Design the arm that turns a racing car's steering link. It sits on a brass hub, which is finished first and stays in the arm for good. Zero is the top of the hub's 11.2 mm flange.

Above the flange the hub has a 7 mm neck up to +2.5 mm, with a 9 mm collar from +0.7 to +1.8 mm. Twelve notches of 1.5 mm diameter, centred on 4.45 mm radius, are cut in the collar's edge. The screw in the hub ends at +2.5 mm, and nothing should stand above that.

The link's ball stud goes in at 7.5, 13 or 18.5 mm from the axis, on either end, because drivers turn the arm round to trim neutral. They open a 1.5 mm pilot to suit their stud. The servo stalls at 1.9 N m, which is 103 N at 18.5 mm. Expect spray, grit and knocks, and keep it light. 3,000 a year.

I mould the arm in PA6-GF30 directly round the hub. The plastic fills the collar's notches, which carry the torque, and closes over and under the collar by 0.7 mm, so no fastener is needed. Filled nylon is light and stiff and doesn't corrode.

It is a straight, two-ended strip, 2.5 mm thick to lie flush with the hub. A width of 12 mm covers the flange. With 103 N at the outer hole, bending at the inner hole is 103 x 11 = 1,130 N mm, or about 19 MPa. Beside the hub, where the neck and collar take away section, it stays under about 45 MPa even if the whole 1.9 N m is counted there.

Six 1.5 mm pilot holes lie at the three radii on both ends. The length of 43.6 mm leaves 2.5 mm of plastic beyond the outer pilots, for drilling out.

The sides have 1 degree of draft, and the upper edge is rounded by 0.3 mm.

CAD program (CadQuery, mm):

```python
"""Horn."""

import cadquery as cq

DRAFT = 1
HORN_L = 43.6
HORN_W = 12
HORN_T = 2.5
HORN_EDGE = 0.3
HORN_HOLE_D, HORN_HOLE_RADII = 1.5, (7.5, 13, 18.5)
HUB_NECK_D = 7
HUB_COLLAR_D, HUB_COLLAR_T = 9, 1.1  # anchors the hub in the horn
HUB_NOTCHES, HUB_NOTCH_D, HUB_NOTCH_R = 12, 1.5, 4.45  # in the collar; they carry the torque into the horn


def hub_blank():
    """The hub's outside, which the horn is moulded round; z = 0 at the horn's underside."""
    mid = cq.Workplane("XY", origin=(0, 0, HORN_T / 2))
    notches = (
        mid.polarArray(HUB_NOTCH_R, 0, 360, HUB_NOTCHES)
        .circle(HUB_NOTCH_D / 2)
        .extrude(HUB_COLLAR_T / 2, both=True)
    )
    collar = mid.circle(HUB_COLLAR_D / 2).extrude(HUB_COLLAR_T / 2, both=True).cut(notches)
    return cq.Workplane("XY").circle(HUB_NECK_D / 2).extrude(HORN_T).union(collar)


def make_horn():
    holes = (
        cq.Workplane("XY")
        .pushPoints([(side * r, 0) for r in HORN_HOLE_RADII for side in (-1, 1)])
        .circle(HORN_HOLE_D / 2)
        .extrude(HORN_T)
    )
    return (
        cq.Workplane("XY")
        .slot2D(HORN_L, HORN_W)
        .extrude(HORN_T, taper=DRAFT)
        .faces(">Z")
        .edges()
        .fillet(HORN_EDGE)
        .cut(holes)
        .cut(hub_blank())
    )


result = make_horn()
```
